This nozzle makes the pencil jet of a pressure washer: about 16 L/min of water at 234 bar. It plugs into a 1/4 in quick coupler with an 11.9 mm socket, 18 mm deep, whose balls lock into a groove 9.4 mm across, from 8 to 12 mm above the plug's end. When not in use it is pushed into a rubber grommet with an 11.6 mm bore and must not slip through. A coloured plastic collar, 9 mm long, is pressed on round the outlet end for the fingers. Grit and outdoor storage are normal. Yearly need: 4,000.

At 234 bar the jet leaves at about 216 m/s, which would soon wear a soft orifice. I choose 420 stainless, turned from bar and hardened.

With a flow coefficient of about 0.85, a 1.35 mm hole passes 1.43 mm² x 216 m/s x 0.85 = 15.8 L/min. The water comes through a 6 mm bore and a 60 degree cone, then a straight hole 1.5 mm long that keeps the jet together.

The plug is 11.8 mm across. At the locking groove 1.7 mm of wall remains, with a hoop stress of about 56 MPa. A 13 mm shoulder starts 19 mm from the plug's end, clear of the 18 mm socket, and it also stops the tip in the grommet. Beyond it the collar's seat narrows from 10 to 9.8 mm, so the moulded collar can have a drafted bore. The whole tip is 30 mm long.

CAD program (FreeCAD, mm):

```python
"""Tip 0."""

from math import radians, tan
import FreeCAD as App
import Part
from FreeCAD import Vector

PLUG_D, TIP_L, TIP_SEAT, TIP_BORE, COLLAR_H, COLLAR_TAPER = 11.8, 30, 10, 6, 9, 0.2  # 1/4 in quick-coupler plug
TIPS = {"0": (1.5, 1.35)}  # the depth, the cone's width at its foot


def spun(rows):
    """Revolves an outline of (diameter, height) rows about the Z axis."""
    points = [Vector(d / 2, 0, z) for d, z in rows]
    outline = Part.makePolygon(points + points[:1])
    return Part.Face(outline).revolve(Vector(0, 0, 0), Vector(0, 0, 1), 360)


def tip_cone(depth, eye):
    """The heights at which a tip's cone begins and ends."""
    return [TIP_L - depth + (eye - d) / 2 / tan(radians(30)) for d in (TIP_BORE, 0)]


def make_tip(depth, eye):
    start, end = tip_cone(depth, eye)
    tip = spun([(0, 0), (PLUG_D - 2, 0), (PLUG_D, 1), (PLUG_D, 8), (9.4, 8), (9.4, 12), (PLUG_D, 12), (PLUG_D, TIP_L - COLLAR_H - 2), (13, TIP_L - COLLAR_H - 2),
                (13, TIP_L - COLLAR_H), (TIP_SEAT, TIP_L - COLLAR_H), (TIP_SEAT - COLLAR_TAPER, TIP_L - 0.5), (TIP_SEAT - 1.2, TIP_L), (0, TIP_L)])
    tip = tip.cut(spun([(0, 0), (TIP_BORE, 0), (TIP_BORE, start), (0, end)]))
    return tip.cut(Part.makeCylinder(eye / 2, TIP_L))


result = make_tip(*TIPS["0"])
Part.show(result)
```
